The hatch lid of an underwater enclosure is a flat 6 mm plate of stainless steel 304, and it needs stiffening from below. Three of these pieces do that, side by side, 215 mm apart, each across the hatch.

From the middle of the lid's underside:

- The hatch's opening reaches 211 mm to either side. The lid rests on a flange beyond that, and must drop into place freely.
- Valve ends stand 58 mm below the lid, near the middle. Behind them the valves rise: their coils, from 9.5 mm behind the middle, stand 50 mm below the lid, and their plugs, from 21.5 mm, 24 mm below it.

The robot works at 25 m, and each enclosure is tested with 0.3 MPa outside. Each piece carries a strip of lid 215 mm wide. The inside is dry, but may see a leak. Yearly need: 120.

Each rib carries 0.3 MPa × 215 mm = 64.5 N/mm over 422 mm, a moment of 1.44 kNm in the middle.

I use a flat bar shape on edge, laser-cut from 10 mm 304 and welded to the lid, which is of the same steel. The lid then works as the rib's upper flange. With 52 mm of depth the section modulus is about 9,300 mm³, and the lower edge sees 155 MPa. At 40 mm it would see about 247, past the yield. The 52 mm still clears the valve ends by 6. The coils reach higher than the middle rib's lower edge, but its side, 5 mm from the middle, clears them by 4.5.

The bending fades toward the flange, so the rib tapers from full depth, 98 mm off the middle, to 18 mm at its ends. That saves weight on a lid that is lifted by hand. The corners where the taper leaves the full depth are rounded at 80 mm.

It is 416 mm long, 3 mm short of the opening at each end, so the lid drops in without catching.

CAD program (CadQuery, mm):

```python
"""Lid rib."""

import cadquery as cq

BOX_W = 720
BOX_T = 4
SIDE_INSET = 145
LID_RIB_T = 10
LID_RIB_H = 52
LID_RIB_GAP = 3


def make_lid_rib():
    """It spans the hatch, and ends just short of the flange. Drawn lying flat: y = 0 is the edge on the lid, and +y points down from the lid."""
    half = BOX_W / 2 - SIDE_INSET - BOX_T - LID_RIB_GAP
    return (
        cq.Workplane("XY")
        .polyline([(-half, 0), (half, 0), (half, 18), (half - 110, LID_RIB_H), (110 - half, LID_RIB_H), (-half, 18)])
        .close()
        .extrude(LID_RIB_T)
        .edges("|Z").edges(">>Y[1]").fillet(4)
        .edges("|Z").edges(">Y").fillet(80)
    )


result = make_lid_rib()
```
